In the front deck panel of a small vehicle is a hand hole, 82 x 130 with 10 mm corners, for reaching the drives. It needs a removable cover, 100 a year. Four M5 threaded seats surround the hole at ±49 and ±71 from its centre, the longer distance along the longer side. People step here, so a sole about 100 mm square may put 1 kN over the hole. Rain, mud and boots are the daily conditions, and the cover should stand up as little as possible.

To stay low, the cover is a flat sheet laid on the panel. The sole's load crosses the short way, and 820 N of it lie over the hole: 820 x 82 / 8 = 8.4 N m on a strip 100 wide. In 2 mm sheet that is 8,400 / 67 = 126 MPa, below the yield of DC01 at about 140, and the short edges' support lowers it further. At 1.5 mm the same strip would reach 224 MPa and dent.

The sheet is laser-cut to 118 x 166. It laps the hole by 18 mm all round, which leaves at least 10 mm from each screw's centre to the edge. The 5.5 mm holes suit M5 screws. Corners have 3 mm radii, so a boot or strap doesn't catch on a point.

The model, in build123d:

```python
"""Service plate."""

from build123d import *

SIDES = (-1, 1)  # either side of the plate's middle, along x and along y
CLEAR = {3: 3.4, 4: 4.5, 5: 5.5, 6: 6.6, 8: 9, 10: 11, 12: 12.5, 16: 17}
SERVICE_L = 118
SERVICE_W = 166
LID_T = 2
SERVICE_SCREWS = [(i * 49, j * 71) for i in SIDES for j in SIDES]


def pad(sketch, plane, depth, mode=Mode.ADD):
    extrude(plane * sketch, depth, dir=plane.z_dir, mode=mode)


def pins(points, d, z0, z1, plane=Plane.XY, mode=Mode.ADD):
    with BuildSketch() as sketch:
        with Locations(*points):
            Circle(d / 2)
    pad(sketch.sketch, plane.offset(z0), z1 - z0, mode)


def holes(points, d, z0, z1, plane=Plane.XY):
    pins(points, d, z0, z1, plane, Mode.SUBTRACT)


def blocks(points, length, width, z0, z1, radius=0, plane=Plane.XY, mode=Mode.ADD):
    with BuildSketch() as sketch:
        with Locations(*points):
            RectangleRounded(length, width, radius) if radius else Rectangle(length, width)
    pad(sketch.sketch, plane.offset(z0), z1 - z0, mode)


MIDDLE = [(0, 0)]

with BuildPart() as plate:
    blocks(MIDDLE, SERVICE_L, SERVICE_W, 0, LID_T, 3)
    holes(SERVICE_SCREWS, CLEAR[5], 0, LID_T)

result = plate.part
```
